This is the first link of a SCARA arm: it joins a shoulder drive below to an elbow drive above, 125 mm apart. Heights count from the shoulder's joint face.

- Shoulder: a 76 mm spigot enters from below, 2.5 proud of a 108 mm ring; twelve M4 and a 4 mm pin on a 57 circle. The pin lies on the line of the two axes, on the side away from the elbow, midway between two screws.
- Elbow: a 76 mm output comes from above, its face at +51, with the same screws and pin, the pin on the side away from the shoulder. The drive's 90 mm housing round it comes down to +54. A cable tube, head 42 across with a 47.5 mm collar 2.4 thick, is held under it.
- A 15 mm cable bundle rises through both axes and turns once round the elbow axis inside. Its clip needs an M4 at x 34, y 15.5; an earth wire needs another.
- Stops: an M8 screw head on the base, 65 from the shoulder axis, from −14 to −6. The arm turns 155° to each side of the place where it points straight away from that screw. The outer arm's lug sweeps 66 to 80 from the elbow axis, down to +46; its body starts at +55.
- Lids: 86 mm over the shoulder, 106 under the elbow, 2.5 thick.

Loads: 98 N m of turning, 120 N m of bending. 600 a year.

Both joints are screwed from inside, so the link is a hollow box with a hand opening opposite each joint: 68 mm over the shoulder and 88 mm under the elbow. The screw heads on the 57 mm circle reach 64 mm across, so a driver passes straight in.

A closed box with a room this wide needs a core, and 600 a year suits sand casting in A356. Side walls are about 6 mm, floor and roof 8 to 8.5. Spot faces of 66 mm leave 6 mm under the shoulder screws and 10 under the elbow's. Two-millimetre steps centre both joints, and the pins pass through 4.2 mm holes, so they only clock the arm.

A drafted lug, 56 to 71 mm from the shoulder axis, meets the base's stop screw. The elbow's stop screw has a boss of its own that ends 1 mm under the sweeping lug. The lower opening's inner edge is rounded at 2.5 mm, where wires pass over it.

CAD program (build123d, mm):

```python
"""Inner arm. Heights count from the table: the shoulder's joint face, the brief's zero, is z = 302. +x runs from the shoulder axis to the elbow's."""

import functools
import math
from collections import namedtuple
from build123d import *

INNER_LENGTH = 125
DRAFT = math.tan(math.radians(2))
LEAD_IN = 0.5
EARTH_SPOT = 10
J2_STOP_R = 73
STOP_THREAD = 12
INNER_LOW, INNER_PARTING, INNER_HIGH, ELBOW_TOP, ELBOW_R = 300, 308, 345, 355, 58
INNER_ROWS = [(INNER_LOW, 0, 63, INNER_LENGTH, 60), (INNER_PARTING, 0, 63.3, INNER_LENGTH, 60.3), (INNER_HIGH, 0, 62.4, INNER_LENGTH, 59.4)]
INNER_ROOM = [(308.5, 0, 57, INNER_LENGTH, 54), (337, 0, 56, INNER_LENGTH, 53)]
NICK_X, NICK_Y, NICK_R = 82, 62, 2  # cast in the lower edge
PILOT = 2  # depth of the centring steps
DOWEL_WAY = 4.2  # the pilots centre each joint; its dowel is pressed into the reducer and only clocks it
RING_STEP = 76
J1_BOLT_Z, J2_BOLT_Z, SCREW_SPOT = 308, 343, 66
CABLE_WAY = 42
TUBE_SEAT = 48
TUBE_SEAT_DEEP = 2.5
LID_T, UPPER_LID, LOWER_LID = 2.5, (86, 77, 68), (106, 97, 88)  # lid, screw circle, opening
CLIP_X, CLIP_PAD_Z, DRIVER_WAY, LID_EDGE, ARM_EARTH = 34, 313, 8, 2.5, (99, -28, 335)
J1_LUG = (56, 71, 16, 290)
J2_SEAT = 374
Reducer = namedtuple("Reducer", "flange thick pcd screw body depth out bore shaft out_d out_pcd out_n in_d in_pcd seal out_seal")
R25 = Reducer(115, 9, 102, 4, 90, 27.5, 21, 29, 35, 76, 57, 12, 42, 35.5, 91, 67)
Clip = namedtuple("Clip", "d wide t reach")  # reach: from the bundle to the screw
BUNDLE_CLIP = Clip(15, 12, 1.4, 15.5)
CLIP_HX = BUNDLE_CLIP.reach
PITCH = {3: 0.5, 4: 0.7, 5: 0.8, 6: 1, 8: 1.25}
TAP_DRILL = {3: 2.5, 4: 3.3, 5: 4.2, 6: 5, 8: 6.8}
CLEAR = {3: 3.4, 4: 4.5, 5: 5.5, 6: 6.6}
UP = (0, 0, 1)
DOWN = (0, 0, -1)
ON = (Align.CENTER, Align.CENTER, Align.MIN)
ROUND = "round"  # marks a square corner of a turned outline that a quarter circle cuts off, from the point before to the point after
J2_OUT = J2_SEAT - R25.out


def polar(r, angle):
    return r * math.cos(math.radians(angle)), r * math.sin(math.radians(angle))


def circle_of(pcd, count, z, start=0, x=0):
    return [(x + u, v, z) for u, v in (polar(pcd / 2, start + 360 * k / count) for k in range(count))]


Holes = namedtuple("Holes", "name kind d depth way spots blind", defaults=[False])
INNER_HOLES = [
    Holes("shoulder screws", "drill", CLEAR[4], 10, UP, circle_of(R25.out_pcd, R25.out_n, INNER_LOW + PILOT, 15)),
    Holes("shoulder dowel", "drill", DOWEL_WAY, 10, UP, circle_of(R25.out_pcd, 1, INNER_LOW + PILOT, 180)),
    Holes("lower lid", "tap", 3, 6.5, UP, circle_of(LOWER_LID[1], 4, INNER_LOW + LID_T, 45, INNER_LENGTH)),
    Holes("earth", "tap", 4, 8.5, UP, [ARM_EARTH], True),
    Holes("cable clip", "tap", 4, 7, DOWN, [(CLIP_X, CLIP_HX, CLIP_PAD_Z)], True),
    Holes("elbow screws", "drill", CLEAR[4], 13, DOWN, circle_of(R25.out_pcd, R25.out_n, J2_OUT, 15, INNER_LENGTH)),
    Holes("elbow dowel", "drill", DOWEL_WAY, 13, DOWN, circle_of(R25.out_pcd, 1, J2_OUT, 0, INNER_LENGTH)),
    Holes("upper lid", "tap", 3, 6, DOWN, circle_of(UPPER_LID[1], 4, INNER_HIGH - LID_T, 45)),
    Holes("stop screw", "tap", 8, STOP_THREAD, DOWN, [(INNER_LENGTH - J2_STOP_R, 0, INNER_HIGH + 2)])]


def drilled_depth(h):
    """How deep the drill's full diameter goes under a blind thread or reamed seat."""
    return h.depth + {"tap": 2 * PITCH.get(h.d, 0), "ream": 1}.get(h.kind, 0)


def drill_size(h):
    return {"tap": TAP_DRILL.get(h.d), "ream": h.d - 0.2}.get(h.kind, h.d)


def bore(d, z0, z1, x=0, y=0, mode=Mode.SUBTRACT):
    with Locations((x, y, min(z0, z1))):
        Cylinder(d / 2, abs(z1 - z0), align=ON, mode=mode)


def boss(d, z0, z1, x=0, y=0):
    bore(d, z0, z1, x, y, Mode.ADD)


def turned(points, x=0, y=0, mode=Mode.ADD):
    """Revolves an outline of (radius, height) about the upright axis at x, y."""
    with BuildSketch(Plane(origin=(x, y, 0), x_dir=(1, 0, 0), z_dir=(0, -1, 0))) as half:
        with BuildLine():
            for a, b, c in zip(points, points[1:] + points[:1], points[2:] + points[:2]):
                if ROUND in b:
                    TangentArc(a, c, tangent=Vector(b[:2]) - Vector(a))
                elif ROUND not in a and a != b:
                    Line(a, b)
        make_face()
    revolve(half.sketch, Axis((x, y, 0), UP), mode=mode)


def seat(d, mouth, floor, x=0):
    """A bore with a lead-in at its mouth."""
    way = math.copysign(1, floor - mouth)
    turned([(0, mouth), (d / 2 + LEAD_IN, mouth), (d / 2, mouth + way * LEAD_IN), (d / 2, floor), (0, floor)], x, mode=Mode.SUBTRACT)


def drill(groups):
    for h in groups:
        deep, core, r = drilled_depth(h), drill_size(h) / 2, h.d / 2
        mouth = [(h.d, 0), (r, r)] if h.kind == "sink" else [(r, 0)]
        step = [(core, h.depth), (core, deep)] if deep > h.depth else []
        end = step + [(0, deep + core * math.tan(math.radians(20)))] if h.blind else [(0, h.depth)]
        with BuildPart(mode=Mode.PRIVATE) as tool:
            turned([(0, 0), *mouth, (r, h.depth), *end])
        with Locations(*[Plane(spot, z_dir=h.way) for spot in h.spots]):
            add(tool.part, mode=Mode.SUBTRACT)


def oval(z, x0, r0, x1, r1):
    """Two arcs and their common tangents."""
    s = (r0 - r1) / (x1 - x0)
    c = math.sqrt(1 - s * s)
    a, b, d, e = (x0 + r0 * s, r0 * c, z), (x0 + r0 * s, -r0 * c, z), (x1 + r1 * s, -r1 * c, z), (x1 + r1 * s, r1 * c, z)
    return Wire([Edge.make_three_point_arc(a, (x0 - r0, 0, z), b), Edge.make_line(b, d), Edge.make_three_point_arc(d, (x1 + r1, 0, z), e), Edge.make_line(e, a)])


def lofted(rows, wall=0, ruled=False, mode=Mode.ADD):
    loft([Face(oval(z, x0, r0 - wall, x1, r1 - wall)) for z, x0, r0, x1, r1 in rows], ruled=ruled, mode=mode)


def lug(r0, r1, half, low, high):
    """A drafted stop sector on the +x side of the joint."""
    faces = []
    for z, grow in ((low, 0), (high, (high - low) * DRAFT)):
        a, b, turn = r0 - grow, r1 + grow, half + math.degrees(grow / r0)
        with BuildSketch(Plane.XY.offset(z)) as sector:
            with BuildLine():
                inner, outer = CenterArc((0, 0), a, -turn, 2 * turn), CenterArc((0, 0), b, -turn, 2 * turn)
                Line(inner @ 0, outer @ 0)
                Line(inner @ 1, outer @ 1)
            make_face()
            fillet(sector.vertices(), 2)
        faces.append(sector.sketch.face())
    loft(faces)


@functools.cache
def inner_arm_skin():
    with BuildPart() as skin:
        lofted(INNER_ROWS, ruled=True)
        fillet(skin.faces().sort_by(Axis.Z)[-1].edges(), 11)
        fillet(skin.faces().sort_by(Axis.Z)[0].edges(), 4.5)
        with BuildPart(mode=Mode.PRIVATE) as elbow:  # the boss runs out into the arm's top
            lofted([(INNER_HIGH - 16, INNER_LENGTH - 20, ELBOW_R - 6, INNER_LENGTH, ELBOW_R + 1), (ELBOW_TOP, INNER_LENGTH - 2, ELBOW_R - 0.7, INNER_LENGTH, ELBOW_R)])
        add(elbow.part)
        turned([(0, INNER_HIGH - 1), (8.5, INNER_HIGH - 1), (7.5, INNER_HIGH + 2), (0, INNER_HIGH + 2)], INNER_LENGTH - J2_STOP_R)
        lug(*J1_LUG, INNER_LOW + 1)
        turned([(0, INNER_LOW), (NICK_R + (INNER_PARTING - INNER_LOW) * DRAFT, INNER_LOW), (NICK_R, INNER_PARTING), (0, INNER_PARTING)], NICK_X, NICK_Y, Mode.SUBTRACT)
    return skin.part


@functools.cache
def inner_arm_room():
    floor, ceiling = INNER_ROOM[0][0], INNER_ROOM[1][0]
    with BuildPart() as room:
        lofted(INNER_ROOM)
        fillet([e for f in room.faces().filter_by(Plane.XY) for e in f.edges()], 3)
        bore(14, floor - 1, CLIP_PAD_Z, CLIP_X, CLIP_HX)  # bosses for the cable clip, the earth screw and the stop screw
        bore(EARTH_SPOT - 1, ARM_EARTH[2] - 1.5, ceiling + 1, *ARM_EARTH[:2])
        turned([(0, INNER_HIGH + 2 - STOP_THREAD), (8, INNER_HIGH + 2 - STOP_THREAD), (12, ceiling), (0, ceiling)], INNER_LENGTH - J2_STOP_R, mode=Mode.SUBTRACT)
        bore(SCREW_SPOT - 1, floor, floor + 1.5)  # stock for the spot face
        boss(UPPER_LID[2], ceiling - 1, INNER_HIGH + 1)
        boss(CABLE_WAY - 5, INNER_LOW - 1, floor + 2)
        r = LOWER_LID[2] / 2  # the lower opening is rounded where the wires pass over it
        turned([(0, INNER_LOW - 1), (r, INNER_LOW - 1), (r, floor - LID_EDGE), (r, floor, ROUND), (r + LID_EDGE, floor), (r + LID_EDGE, floor + 1), (0, floor + 1)], INNER_LENGTH)
    return room.part


with BuildPart() as part:
    add(inner_arm_skin())
    add(inner_arm_room(), mode=Mode.SUBTRACT)
    seat(RING_STEP, INNER_LOW, INNER_LOW + PILOT)
    bore(CABLE_WAY, INNER_LOW, J1_BOLT_Z)
    bore(SCREW_SPOT, J1_BOLT_Z, CLIP_PAD_Z + 1)
    bore(UPPER_LID[0] + 0.6, INNER_HIGH - LID_T, INNER_HIGH + 3)
    with BuildSketch(Plane.XY.offset(INNER_HIGH)):  # way to the clip's screw, under the lid
        SlotCenterPoint((0, 0), (CLIP_X, CLIP_HX), DRIVER_WAY)
        split(bisect_by=Plane.YZ)
    extrude(amount=INNER_ROOM[1][0] - 1 - INNER_HIGH, mode=Mode.SUBTRACT)
    seat(R25.out_d, ELBOW_TOP, J2_OUT, INNER_LENGTH)
    seat(TUBE_SEAT, J2_OUT, J2_OUT - TUBE_SEAT_DEEP, INNER_LENGTH)
    seat(CABLE_WAY, J2_OUT - TUBE_SEAT_DEEP, J2_BOLT_Z, INNER_LENGTH)
    bore(SCREW_SPOT, ARM_EARTH[2], J2_BOLT_Z, INNER_LENGTH)
    bore(EARTH_SPOT, ARM_EARTH[2] - 2, ARM_EARTH[2], *ARM_EARTH[:2])
    bore(LOWER_LID[0] + 0.6, INNER_LOW, INNER_LOW + LID_T, INNER_LENGTH)
    drill(INNER_HOLES)

result = part.part
```
